- Sits on the horn of a small robot's roll servo and carries the hand.
- Datum: roll axis, on the horn's face; x sideways, y up.
- Horn: 22 mm across, M2 threads on a 16 mm circle at 0°, 90°, 180° and 270°. Its centre screw must stay in reach.
- The hand's back plate lies flat on the front, with five M2 clearance holes on a 34 mm circle from 180° to 360° in 45° steps.
- That plate has an opening of 10.8 mm radius about the axis, with 2 mm of free depth.
- M2 cap heads, 3.8 mm across and 2 mm high, stand back from it at x = ±13.5, y = 8, 16, 24 and 32. A plug also stands back above y = 24.
- Torque 1.5 N m at stall; tilting moment up to 1.4 N m.
- 250 a year, indoors.

All the screw heads lie on the front side of this disc, and they set its shape. M2 heads are 2 mm high, and the hand leaves just 2 mm in front of the disc. I sink the four horn screws by 1 mm in 4.4 mm counterbores, which leaves 1 mm free. Those counterbores are why it is milled and not only cut.

The material is 5 mm ABS. Stall torque puts 1.5 / (4 × 0.008) = 47 N on each horn screw, or 6 MPa over the 4 mm left under the heads.

Five 3 mm holes on the 34 mm circle take M2 heat-set inserts, so that no nuts have to be held behind. In an octagon of 42 mm across flats they keep 2.5 mm of wall.

Two 4.4 mm holes at y = 8 clear the hand's lowest screw heads. A straight cut at y = 13.5 clears the others and the plug. The 8 mm centre hole admits a key.

CAD program (CadQuery, mm):

```python
"""Roll disc."""

import math
import cadquery as cq

PLATE = 5
CORNER = 1
CLEAR = {2: 2.2, 2.5: 2.7, 3: 3.4}
INSERT_HOLE = 3
SMALL = dict(side=13.5, rows=(8, 16, 24, 32), circle=16)
WEB_HOLE_D = 8
ROLL_AF, ROLL_FLAT, ROLL_BOLT_R = 42, 13.5, 17
HEAD_ROOM, ROLL_SEAT = 4.4, 1  # for M2 heads


def ring(radius, count, start=0, step=None):
    angles = [math.radians(start + k * (step or 360 / count)) for k in range(count)]
    return [(radius * math.cos(a), radius * math.sin(a)) for a in angles]


def pair(x, y):
    return [(-x, y), (x, y)]


def small_tab_holes(rows):
    return [p for y in rows for p in pair(SMALL["side"], y)]


ROLL_HORN = ring(SMALL["circle"] / 2, 4)
ROLL_SCREWS = ring(ROLL_BOLT_R, 5, 180, 45)

outline = (
    cq.Workplane("XY")
    .polygon(8, ROLL_AF, circumscribed=True)
    .extrude(PLATE)
    .cut(
        cq.Workplane("XY", origin=(0, ROLL_FLAT, 0))
        .box(ROLL_AF, ROLL_AF, PLATE, centered=(True, False, False))
    )
    .edges("|Z")
    .fillet(2 * CORNER)
)

disc = (
    outline.faces(">Z")
    .workplane(origin=(0, 0, PLATE))
    .hole(WEB_HOLE_D)
    .pushPoints(ROLL_HORN)
    .cboreHole(CLEAR[2], HEAD_ROOM, ROLL_SEAT)
    .pushPoints(ROLL_SCREWS)
    .hole(INSERT_HOLE)
    .pushPoints(small_tab_holes(SMALL["rows"][:1]))
    .hole(HEAD_ROOM)
)

result = disc
```
